Please design the short tie between a trumpet's leadpipe and its middle valve casing. It carries the player's push into the hand that holds the valves: at worst all 100 N, along the pipe.

The leadpipe is horizontal. Where it passes the casing it is 12 mm outside and thickens away from the mouthpiece by 0.0175 mm per mm. The casing's upper sleeve is vertical, 20.6 mm outside, with its axis 20 mm from the pipe's, on the player's left. It is plain only from 14.5 mm below the pipe's axis to 8.4 mm above it; a curved moulding lies below and a screw cap above.

The tie is permanent and soldering heat must stay moderate, as the casing is already brazed. Sweat reaches it. 1,000 a year.

Only 3.7 mm separates pipe and sleeve, so this is little more than two feet joined by a 6 mm post.

The foot on the sleeve stands upright, 22 x 14 mm. I centre it 3 mm below the pipe's axis, so that it reaches from 14 mm below to 8 mm above and stays on the plain length. The pipe's foot is 18 x 8 mm, hollowed to the pipe's taper. Both are 1.2 mm thick.

The worst section is the post where it leaves the sleeve's foot, 8.5 mm from the pipe's axis: 100 x 8.5 = 850 N mm gives 40 MPa. The smaller foot has about 85 mm² of joint, so soft solder sees some 1.2 MPa in shear.

Two hollows at right angles would be slow to machine. The piece is investment-cast in CC754S brass and silver-plated once soldered.

The model, in CadQuery:

```python
"""Leadpipe brace.

The origin is on the sleeve's axis, level with the pipe's; x points to the mouthpiece, y to the pipe and z up.
The constants and leadpipe_d count x and y the other way, away from the mouthpiece and from the pipe.
"""

import cadquery as cq

BORE, WALL = 11.7, 0.5
SOCKET = 4.5                                # how far a knuckle or crook enters its sleeve
FOOT = 1.2                                  # thickness of the diamond feet
PITCH = 24
BALLUSTER = 20.6
INLET_R = 9
LEAD_Y = -20
SHANK_DEPTH = 23.5
SHANK_GAP = 2
RECEIVER_X = -153.5
LEAD_START, LEAD_END, VENTURI = RECEIVER_X + SHANK_DEPTH + SHANK_GAP, 26, 8.8
MAIN_JOINT = 100.5
MAIN_LOWER_X = PITCH + INLET_R
MAIN_UPPER, MAIN_LOWER = MAIN_JOINT - LEAD_END, MAIN_JOINT - MAIN_LOWER_X
LEAD_LAP = MAIN_UPPER - MAIN_LOWER + SOCKET                                  # up to the end of the inner tube
LEAD_LONG = LEAD_END + LEAD_LAP - LEAD_START
BRACE_POST = 6


def leadpipe_d(x):
    return VENTURI + 2 * WALL + (BORE - VENTURI) * (x - LEAD_START) / LEAD_LONG


def seat(d, length):
    """The tube along x that a foot lies on; d is its diameter at both ends of the length."""
    return (
        cq.Workplane("XY")
        .polyline([(-length / 2, 0), (length / 2, 0), (length / 2, -d[1] / 2), (-length / 2, -d[0] / 2)])
        .close()
        .revolve(360, (0, 0, 0), (1, 0, 0))
    )


def diamond_foot(d, length, width):
    """A diamond wrapped on the +y side of a seat."""
    return (
        cq.Workplane("XZ")
        .polyline([(-length / 2, -0.7), (0, -width / 2), (length / 2, -0.7),
                   (length / 2, 0.7), (0, width / 2), (-length / 2, 0.7)])
        .close()
        .extrude(-20)
        .intersect(seat((d[0] + 2 * FOOT, d[1] + 2 * FOOT), length))
    )


def tube_under(d, length, past=4):
    more = (d[1] - d[0]) * past / length
    return seat((d[0] - more, d[1] + more), length + 2 * past)


def upright(body):
    return body.rotate((0, 0, 0), (0, 1, 0), 90).translate((0, 0, -3))


def facing(body):
    return body.rotate((0, 0, 0), (1, 0, 0), 180).translate((0, -LEAD_Y, 0))


near, near_length, near_width = (BALLUSTER, BALLUSTER), 22, 14
far_length, far_width = 18, 8
far = (leadpipe_d(far_length / 2), leadpipe_d(-far_length / 2))

post = (
    cq.Workplane("XZ", origin=(0, near[0] / 2 - 1, 0))
    .circle(BRACE_POST / 2)
    .extrude(-(-LEAD_Y - near[0] / 2 - far[0] / 2 + 2))
)

result = (
    post
    .union(upright(diamond_foot(near, near_length, near_width)))
    .union(facing(diamond_foot(far, far_length, far_width)))
    .cut(upright(tube_under(near, near_length)))
    .cut(facing(tube_under(far, far_length)))
)
```
